- Flexing wall between process gas and actuator in a small shut-off valve. Two identical plies lie on each other in every valve; 1,600 plies a year.
- Datum: the body's clamping lip, round a 24.5 mm gas chamber, inside a 26.5 mm pocket.
- A ridge 24.8 to 25.4 across clamps both rims on the lip with about 10 kN. That is also the helium seal, below 1e-9 mbar l/s.
- A button with a 14 mm crowned foot presses the centre on a seat 0.1 mm above the lip, and lifts 0.5 mm to open.
- Nothing fastens the diaphragm to the button. It must follow the button by its own spring, even over vacuum, and never snap through.
- Gas from vacuum to 10 bar underneath, up to 200 °C: metal-organic and water vapour, no chlorides.
- Ten million cycles.

To follow the button unaided, the diaphragm is a dome that always wants to stand higher than it is allowed. Its free height is 0.7: the seat's 0.1, the lift of 0.5 and another 0.1 that keeps it pressed on the open button. Shut, the crown is still 0.1 above the rim, so it never inverts.

Each ply is 0.12 thick. Bending stress grows with thickness, so one ply of 0.24 would see twice as much for the same change of curvature. I estimate 680 MPa shut and 770 MPa open at 10 bar; fatigue life is still to be tested.

Blanks are cut from 301 strip, which comes already hard, and pressed. The outer 15% of the dome's radius curves the other way and runs smoothly into the flat rim.

The rim starts at the chamber's edge, 24.5, and ends at 26.4, loose in the 26.5 pocket. Under the ridge it bears 10,000 N / 23.7 mm² = 420 MPa.

The model, in OpenSCAD:

```openscad
// Diaphragm. One ply of the pair; it bears 680 MPa when shut, and 770 MPa when open at 10 bar.

$fn = 192;

PLAY = 0.1;
LIP_Z = 25;
POCKET_D = 26.5;
CHAMBER_D = 24.5;
BOSS_DROP = 0.1;
SEAT_H = 1.5;
SEAT_SUNK = 1.3;
FOIL = 0.12;
RIM_BLEND = 0.15;
STROKE = 0.5;
DOME_PRELOAD = 0.1;  // at full lift the domes still press on the button, even over vacuum
SEAT_Z = LIP_Z - BOSS_DROP - SEAT_SUNK;
DOME_H = SEAT_Z + SEAT_H + STROKE + DOME_PRELOAD - LIP_Z;
d = POCKET_D - PLAY;

crown = [0, DOME_H];
foot = [CHAMBER_D / 2, 0];
turn = foot + (crown - foot) * RIM_BLEND;

// Both arcs start level and sweep the same angle to meet at the turn.
sweep = 2 * atan(DOME_H / foot[0]);
dome_r = norm(turn - crown) / (2 * sin(sweep / 2));
rim_r = norm(turn - foot) / (2 * sin(sweep / 2));
steps = 24;

underside = concat(
    [for (i = [0 : steps]) let (a = sweep * i / steps)
        crown + dome_r * [sin(a), cos(a) - 1]],
    [for (i = [steps - 1 : -1 : 0]) let (a = sweep * i / steps)
        foot + rim_r * [-sin(a), 1 - cos(a)]],
    [[d / 2, 0]]
);

module diaphragm() {
    rotate_extrude()
        polygon(concat(
            underside,
            [for (i = [len(underside) - 1 : -1 : 0]) underside[i] + [0, FOIL]]
        ));
}

diaphragm();
```
